Two 30202 taper roller bearings stand back to back on a 15 mm gear shaft. Their outer rings are held 10 mm apart. Design the piece that sets the distance between the inner rings, which is 11.5 mm nominally but varies with each pair of bearings. The pair should run with 0.02 mm of preload. A nut on the shaft clamps the whole stack with about 10 kN. The facing ends of the inner rings are about 20 mm across, and a fixed ring with a bore of 29 mm surrounds the space. Everything turns in gear grease. Volume: 600 a year.

Bearing widths vary by more than the 0.02 mm of preload, so no fixed length can be right for every pair. The spacer is therefore turned long from C45 and ground to the length that its own pair asks for; nominally that is 11.5 mm.

It is a plain ring. The bore is 15.1 mm, which slides over the shaft and leaves the centring to the bearings. The outside is 19 mm, so it bears only on the inner rings' ends and stays 5 mm clear of the fixed ring around it.

With 0.3 mm chamfers, the end faces keep π/4 x (18.4² - 15.7²) = 72 mm². The nut's 10 kN gives 140 MPa there, which C45 takes without settling. It does shorten the ring elastically: over the full section of π/4 x (19² - 15.1²) = 104 mm² by 10 000 x 11.5 / (104 x 210 000) = 0.005 mm. That would add a quarter to the preload, so the ring is ground 0.005 mm longer than the pair asks for when measured unclamped.

The model, in CadQuery:

```python
"""Upright cone spacer. z runs along the gear shaft; the origin lies on its axis, 61.25 below the spacer's lower end."""

import cadquery as cq

TAPER_BEARING = {"32005": (25, 47, 15, 11.5, 15), "30202": (15, 35, 11.75, 10, 11)}  # ISO 355: d, D, T, C, B
LAY_D, _, LAY_T, _, LAY_B = TAPER_BEARING["30202"]
LAY_CUPS = (62, 72)  # the cups' back faces
LAY_COLLAR = LAY_CUPS[0] - LAY_T
SPUR_HUB = LAY_CUPS[1] + LAY_T

bore = LAY_D + 0.1
outside = 19
z0, z1 = LAY_COLLAR + LAY_B, SPUR_HUB - LAY_B  # nominal length; ground to suit its pair of bearings
edge = 0.3

result = (
    cq.Workplane("XY", origin=(0, 0, z0))
    .circle(outside / 2)
    .circle(bore / 2)
    .extrude(z1 - z0)
    .faces("<Z or >Z")
    .edges()
    .chamfer(edge)
)
```
